Needed: the moving closure of a gas valve, which also seals the valve chamber from the air. Heights count from the lapped seat plane, gas below.

- Seat: two lips, the outer one 8.8 mm across. The chamber around them is 18 across.
- A soft metal ring, 19.75 inside and 20.35 outside, lies on the plane and must end up 0.6 high.
- A clamp with a 22 mm recess, bored 16, presses down at height 2.0.
- The stem's flat foot rests at height 2.0. It has a 6.00 hole, 3 deep, and must hold without a screw.

The stem presses with 150 N and lifts 0.04 mm, millions of times; the lifting force should stay under 40 N. Nitrous oxide, proof 10 bar, no rubber, and no weld in the gas. 3,000 a year.

Without welds or rubber, hub, web and rim have to be one piece. The web spans from the 9.4 hub to 18 mm and is 0.15 thick. Taken as a clamped strip of 3.3 mm between its fillets, it bears 3 x 197,000 x 0.15 x 0.04/3.3² = 330 MPa at full lift. Annealed 316L would yield at that; aged 17-4PH yields at 1,000. A web of 0.3 would double the stress and need eight times the force.

Corners of 0.5 radius ease the web into hub and rim. The hub overlaps the outer lip by 0.3 all round. The rim's land, 19.7 across, meets the seat plane, and a step 0.6 up presses the ring to its height.

A shank of 6.03 stands 2.5 above the hub and is pressed into the stem.

It is turned from aged bar. The groove is milled while the blank is thick, then the wet side is faced and lapped, so hub and rim share one plane.

CAD program (build123d, mm):

```python
"""Diaphragm. Hub, web and rim in one piece, lapped in one plane."""

from build123d import *

SLIP = 0.03  # clearance of registers
CHAMBER_D = 18
VALVE_SEAL_H = 0.6
RIM_SEAT, RIM_T, RIM_LAND, WEB_T, WEB_R, HUB_D = 22, 2, 19.7, 0.15, 0.5, 9.4
SHANK_D = 6.03
SHANK_L = 2.5
UP = (Align.CENTER, Align.CENTER, Align.MIN)

rim = (RIM_SEAT - SLIP) / 2
with BuildPart() as diaphragm:
    with BuildSketch(Plane.XZ):
        Polygon((0, 0), (RIM_LAND / 2, 0), (RIM_LAND / 2, VALVE_SEAL_H), (rim, VALVE_SEAL_H), (rim, RIM_T), (CHAMBER_D / 2, RIM_T),
                (CHAMBER_D / 2, WEB_T), (HUB_D / 2, WEB_T), (HUB_D / 2, RIM_T), (0, RIM_T), align=None)
        fillet(vertices().group_by(Axis.Y)[1], WEB_R)
    revolve(axis=Axis.Z)
    Cylinder(SHANK_D / 2, RIM_T + SHANK_L, align=UP)
    chamfer(diaphragm.edges().sort_by(Axis.Z)[-1], 0.3)

result = diaphragm.part
```
